- Joins two fixed and four swinging arms of a six-rotor drone. Two are used, 22 mm apart inside, one above and one below the arms.
- Datum: hub centre, fixed arms along x. Each point repeats in all four quadrants.
- Arm pivots, turning on 3.97 mm shoulders: (21.25, 36.81).
- M2.5 screws: clips (38.3, 85.3), (30.5, 89.8), (83.7, 30.6), (84.1, 21.6); clamps (42, 11), (94, 11); hangers (22.5, 95), (37.5, 95); leg catch (67.5, 5).
- M3 posts: (39.5, 21), (67.5, 0). Dowel, 2 mm: (42, 0).
- Leg hinge lugs pass down outside x = 98.5. Each leg's stop bears from below near (88, 8).
- Motor wires surface near the centre.
- Each flight clip puts 88 N, and each pivot 73 N, on the pair of plates.
- Low mass and cost; 6,000 a year.

Every fixing is a hole through a flat face, so the plate is routed from 1.5 mm phenolic laminate, a light and cheap sheet. It is much softer than carbon-epoxy, which could replace it at the same thickness.

All hole groups repeat in four quadrants, so one symmetrical plate serves above and below. The hanger and leg-catch holes are simply unused in the upper one, and the post holes in the lower.

The pivot holes are reamed to 4 mm, which leaves the shoulders 0.03 mm to turn in. Screw holes are 2.7 and 3.2 mm, and the dowel's is 2.1 mm.

The outline is 196 x 211 mm. It ends at x = 98, half a millimetre short of the leg lugs. A central opening 72 mm wide lets the wires out. Six windows between the arms and four slots along the fixed ones save mass. Inside corners have a 1.5 mm radius for the router's cutter. Forty-four further 2.7 mm holes are spread over the plate.

The part in build123d (millimetres):

```python
"""Centre plate."""

from build123d import *

M25_CLEAR = 2.7
M3_CLEAR = 3.2
PIN_CLEAR = 2.1
ARM_STEP = 60
FIXED_ARMS = (0, 180)
FOLDING_ARMS = {"rear right": (60, -1), "rear left": (120, 1), "front left": (240, -1), "front right": (300, 1)}  # bearing, sense of folding
PIVOT_R = 42.5
FLIGHT_REACH, STOW_REACH = 50.5, 62  # from the pivot to each clip
ARM_FOLD = 57  # a stowed arm stops short of parallel with the fixed one, so that motors up to 47 mm across clear each other
PLATE_T = 1.5
CORNER_R = 1.5
PLATE_X = 98
PLATE_RIM = [(PLATE_X, 27), (93, 32), (74, 65), (73.5, 71), (44.5, 88), (44.5, 105.5), (23, 105.5), (19, 99)]
EAR_R = 4
PLATE_OPENING = [(36, 11), (29, 20), (20, 29), (15, 35), (9, 35), (6, 33)]
WINDOW = [(49.5, 5), (51, 8), (51, 15), (71, 26), (81, 20), (81, 10), (79, 7)]
ARM_SLOTS = [(55.5, 17, 13), (79.5, 17, 10)]  # centre, length, width
SPARE_HOLES = [(20, 53.5), (15.5, 95), (51.5, 78), (59.5, 73.5), (67, 56.5), (70, 48), (73, 60), (80, 46.5), (87, 33.5), (92.5, 18.5), (92.5, 27)]
PIVOT_HOLE = 4  # reamed, for the 4 mm shoulder screws
POST_X, POST_Y, BRIDGE_X = 39.5, 21, 67.5
CLAMP_PITCH = 22
ROOT_X = (42, 94)
CLIP_SCREWS = (9.5, 18.5)
RAIL_PITCH = 60
HANGER_Y = 95
HANGER_PITCH = 15
CATCH_PITCH = 10


def both_sides(half):
    """An outline that is symmetric about the first axis."""
    return [*half, *((x, -y) for x, y in reversed(half))]


def four_ways(quarter):
    """An outline that is symmetric about both axes."""
    return both_sides([*quarter, *((-x, y) for x, y in reversed(quarter))])


def four_places(points):
    return sorted({(sx * x + 0, sy * y + 0) for x, y in points for sx in (1, -1) for sy in (1, -1)})


def sharp_corners(sketch):
    """The vertices of a sketch at which two edges meet at an angle."""
    ends = [(e @ t, e % t) for e in sketch.edges() for t in (0, 1)]
    ways = lambda v: [way for at, way in ends if (at - Vector(v)).length < 1e-4]
    return [v for v in sketch.vertices() if len(ways(v)) == 2 and ways(v)[0].cross(ways(v)[1]).length > 0.01]


POSTS = four_places([(POST_X, POST_Y), (BRIDGE_X, 0)])
PIVOTS = [Rot(0, 0, bearing) * Pos(PIVOT_R, 0, 0) for bearing, _ in FOLDING_ARMS.values()]
SENSES = [sense for _, sense in FOLDING_ARMS.values()]
CLIPS = [p * Pos(FLIGHT_REACH, 0, 0) * Rot(0, 0, 90 * s) for p, s in zip(PIVOTS, SENSES)]
CLIPS += [p * Rot(0, 0, ARM_FOLD * s) * Pos(STOW_REACH, 0, 0) * Rot(0, 0, -90 * s) for p, s in zip(PIVOTS, SENSES)]
CLIP_SEATS = [c * Pos(-x, 0, 0) for c in CLIPS for x in CLIP_SCREWS]
SIDES = [Rot(0, 0, bearing) for bearing in FIXED_ARMS]
ROOTS = [side * Pos(x, 0, 0) for side in SIDES for x in ROOT_X]
ROOT_SEATS = [r * Pos(0, s * CLAMP_PITCH / 2, 0) for r in ROOTS for s in (1, -1)]
HANGERS = [Pos(x, y, 0) for x, y in four_places([(RAIL_PITCH / 2, HANGER_Y)])]
HANGER_SEATS = [h * Pos(s * HANGER_PITCH / 2, 0, 0) for h in HANGERS for s in (1, -1)]
CATCH_SEATS = [side * Pos(BRIDGE_X, s * CATCH_PITCH / 2, 0) for side in SIDES for s in (1, -1)]

with BuildPart() as plate:
    with BuildSketch() as outline:
        Polygon(*four_ways(PLATE_RIM), align=None)
        fillet([v for v in outline.vertices().group_by(lambda v: round(abs(v.Y), 3))[-1] if abs(v.X) > RAIL_PITCH / 2], EAR_R)
        Polygon(*four_ways(PLATE_OPENING), align=None, mode=Mode.SUBTRACT)
        with PolarLocations(0, 6, ARM_STEP / 2):
            Polygon(*both_sides(WINDOW), align=None, mode=Mode.SUBTRACT)
        for x, length, width in ARM_SLOTS:
            with Locations((x, 0), (-x, 0)):
                Rectangle(length, width, mode=Mode.SUBTRACT)
        fillet(sharp_corners(outline), CORNER_R)
    extrude(amount=PLATE_T)
    with Locations(*PIVOTS):
        Hole(PIVOT_HOLE / 2)
    with Locations(*ROOTS[::2]):
        Hole(PIN_CLEAR / 2)
    with Locations(*POSTS):
        Hole(M3_CLEAR / 2)
    with Locations(*CLIP_SEATS, *ROOT_SEATS, *HANGER_SEATS, *CATCH_SEATS, *(Pos(x, y) for x, y in four_places(SPARE_HOLES))):
        Hole(M25_CLEAR / 2)

result = plate.part
```
